Inner skin for the insulated outer door of an incubator. It closes the door's back and makes room for the hardware of a glass door behind it.

Datum: the door's middle, and the skin's rim face towards the cabinet.
- Twelve 3.5 mm screws hold the rim: at ±298 across with ±90 and ±270 up, and at ±130 across with ±345.5 up.
- A gasket follows those screw lines, 9 mm to each side, and grips the rim's outer edge, 8 mm outside the lines, in a 2 mm slot.
- The hardware lies within ±270 across and ±332 up, and reaches 20 mm past the rim face into the door.
- Foam starts 29 mm behind the rim face.
- A circuit board of 130 x 90 mm, centred 130 up, must come out through the skin. A cover of 225 x 195 mm, centred 122 up, hides the opening; its four rivet nuts need 6 mm holes at ±99 across and ±82 from its centre.
- Condensation, ethanol, 60 °C. 2,000 a year.

The skin is over 700 mm tall and only 2,000 are needed, so an injection mould would be a large outlay. I vacuum-form it from 2 mm ABS sheet, which also suits the gasket's slot, conducts little heat and wipes clean.

A flat rim of 612 x 707 mm surrounds one shallow recess. The recess is 25 mm deep, which leaves 5 mm beyond the hardware, and its back lies 2 mm short of the foam. Its mouth is 574 x 669 mm, so the rim stays flat under all but the innermost 0.7 mm of the gasket. Forming asks for sloped walls and soft corners: the walls lean 6°, the upright corners have 12 mm radii and the floor edge 4.

The openings are routed after forming. One of 175 x 145 mm lets the board out and stays hidden under the cover. The rivet-nut holes lie outside its corners. The rim's screw holes are 4 mm, a little wide for the 3.5 mm screws.

The part in build123d (millimetres):

```python
"""Door liner. The door's liner; z = 0 is the face under the gasket."""

from build123d import *

PANEL_T = 2
RECESS = 25
GASKET_X, GASKET_Y, GASKET_W = 298, 345.5, 18  # to its middle line
PANEL_SCREWS = [(s * GASKET_X, y) for s in (-1, 1) for y in (-270, -90, 90, 270)] + [(x, s * GASKET_Y) for s in (-1, 1) for x in (-130, 130)]
COVER_Y = 122
COVER_W = 225
COVER_L = 195
COVER_SCREWS = [(x, y) for x in (-99, 99) for y in (-82, 82)]
RIVET_NUT = 6
PANEL_WINDOW = (COVER_W - 50, COVER_L - 50)
WINDOW_R = 8
HIGH = (Align.CENTER, Align.CENTER, Align.MAX)
CUT = Mode.SUBTRACT


def holes(points, d):
    with BuildSketch() as pattern:
        with Locations(*points):
            Circle(d / 2)
    return pattern.sketch


def panel_form(grow, rim=GASKET_W / 2 - 1):
    """The body that the door's liner is drawn over, grown by a thickness."""
    with BuildPart() as form:
        with Locations((0, 0, grow)):
            Box(2 * (GASKET_X + rim), 2 * (GASKET_Y + rim), 10 + grow, align=HIGH)
        with BuildSketch():
            RectangleRounded(2 * (GASKET_X + grow - 11), 2 * (GASKET_Y + grow - 11), 12 + grow)
        extrude(amount=RECESS + grow, taper=6)
        fillet(form.edges().group_by(Axis.Z)[-1], 4 + grow)
        fillet(form.faces().filter_by(Plane.XY).sort_by(Axis.Z)[1].inner_wires()[0].edges(), 3 - grow)
    return form.part


with BuildPart() as panel:
    add(panel_form(PANEL_T))
    add(panel_form(0), mode=CUT)
    with BuildSketch():
        add(holes(PANEL_SCREWS, 4))
        add(holes([(x, y + COVER_Y) for x, y in COVER_SCREWS], RIVET_NUT))
        with Locations((0, COVER_Y)):
            RectangleRounded(*PANEL_WINDOW, WINDOW_R)
    extrude(amount=RECESS + PANEL_T, mode=CUT)

result = panel.part
```
